Three circuit boards, 1.6 mm thick, stand upright in floor slots inside a robotic mower, and this part holds down one upper corner of a board. Take the axis of a screw pillar as origin. The pillar is 9.4 mm across, takes a 4.2 mm thread-forming screw with an 8 mm head, and its top is level with the board's upper edge. The board's end is 8 mm from the axis, and the board runs straight away from the pillar. On the tightest board only the first 6 mm of that edge are free. The plugs pull off square to the board's face, so pulling one drags the corner sideways with about 30 N; a tug on its leads from above can lift the corner as hard. Driving shakes the board sideways too. The room is dry and closed. We need 36,000 a year.

The clip must press down on the edge and stop the board from moving sideways or endwise. A flat PA6 plate, 18 × 10 × 2.5 mm, lies on the pillar and reaches 5 mm over the board, inside the free 6 mm. Two cheeks hang 3 mm down beside the board, about 1.9 mm apart, so it has 0.3 mm of play and slips in without force. A short cross rib between them stops 0.2 mm short of the board's end.

Upward, the 30 N acts about 6.5 mm beyond the screw head. That is 195 N mm over a section of 10.4 mm³, or 19 MPa, which damp PA6 carries. Sideways, the 30 N bends one cheek. Even at its tip, 3 mm down, that is 90 N mm over 2.6 mm³, or 35 MPa, which damp PA6 still carries for the moment of a pull. It also turns the clip about its screw with 30 × 9.5 = 285 N mm. Only friction on the pillar holds that, and at a coefficient of 0.2 and a mean radius of 3.6 mm it takes about 400 N of clamping, so the screw must be tight before a plug is pulled. At 36,000 a year I mould it. Cheeks and rib all point down and have draft, so a plain two-plate mould does it without slides.

The part in FreeCAD (millimetres):

```python
"""Board clip. It stands on a pillar, and its two cheeks take the board's edge."""

import math
import FreeCAD as App
import Part
from FreeCAD import Vector

SIDES = (1, -1)  # left, right
DRAFT = 1.0
FINE = 0.6  # the draft on ribs
CLEAR = {4.2: 4.6, 3.5: 3.9, 2.9: 3.2, 2.2: 2.4}
CLIP_REACH = 8  # from a board's end to the clip's screw


def slope(angle=DRAFT):
    return math.tan(math.radians(angle))


def contour(x0, x1, y0, y1, z=0.0, grow=0.0, radius=0.0):
    """A rectangle at height z with rounded corners, offset by grow."""
    x0, x1, y0, y1 = x0 - grow, x1 + grow, y0 - grow, y1 + grow
    if not radius:
        return Part.makePolygon([Vector(x0, y0, z), Vector(x1, y0, z), Vector(x1, y1, z), Vector(x0, y1, z), Vector(x0, y0, z)])
    r = radius + grow
    centres = [(x1 - r, y1 - r), (x0 + r, y1 - r), (x0 + r, y0 + r), (x1 - r, y0 + r)]
    edges = []
    for k, (x, y) in enumerate(centres):
        arc = Part.makeCircle(r, Vector(x, y, z), Vector(0, 0, 1), 90 * k, 90 * (k + 1))
        if edges:
            edges.append(Part.makeLine(edges[-1].Vertexes[-1].Point, arc.Vertexes[0].Point))
        edges.append(arc)
    edges.append(Part.makeLine(edges[-1].Vertexes[-1].Point, edges[0].Vertexes[0].Point))
    return Part.Wire(edges)


def pad(x0, x1, y0, y1, z0, z1, radius=0.0, draft=DRAFT):
    """An outline extruded from z0 to z1, which narrows on the way by the draft."""
    first = contour(x0, x1, y0, y1, z0, 0, radius)
    last = contour(x0, x1, y0, y1, z1, -abs(z1 - z0) * slope(draft), radius)
    return Part.makeLoft([first, last], True, True)


def rib(a, b, tip, root, thick=1.3):
    """A straight rib from a to b along x or y, thick at its tip, with draft."""
    dx, dy = (0, thick / 2) if a[1] == b[1] else (thick / 2, 0)
    return pad(a[0] - dx, b[0] + dx, a[1] - dy, b[1] + dy, tip, root, draft=-FINE)


clip = pad(-5, CLIP_REACH + 5, -5, 5, 0, 2.5, radius=2)
ribs = [rib((CLIP_REACH - 0.5, s * 2), (CLIP_REACH + 3, s * 2), -3, 0.5, 2.1) for s in SIDES]
ribs.append(rib((CLIP_REACH - 0.8, -2), (CLIP_REACH - 0.8, 2), -3, 0.5, 1.2))
clip = clip.multiFuse(ribs).removeSplitter()
clip = clip.cut(Part.makeCylinder(CLEAR[4.2] / 2, 2.5))

result = clip
Part.show(result)
```
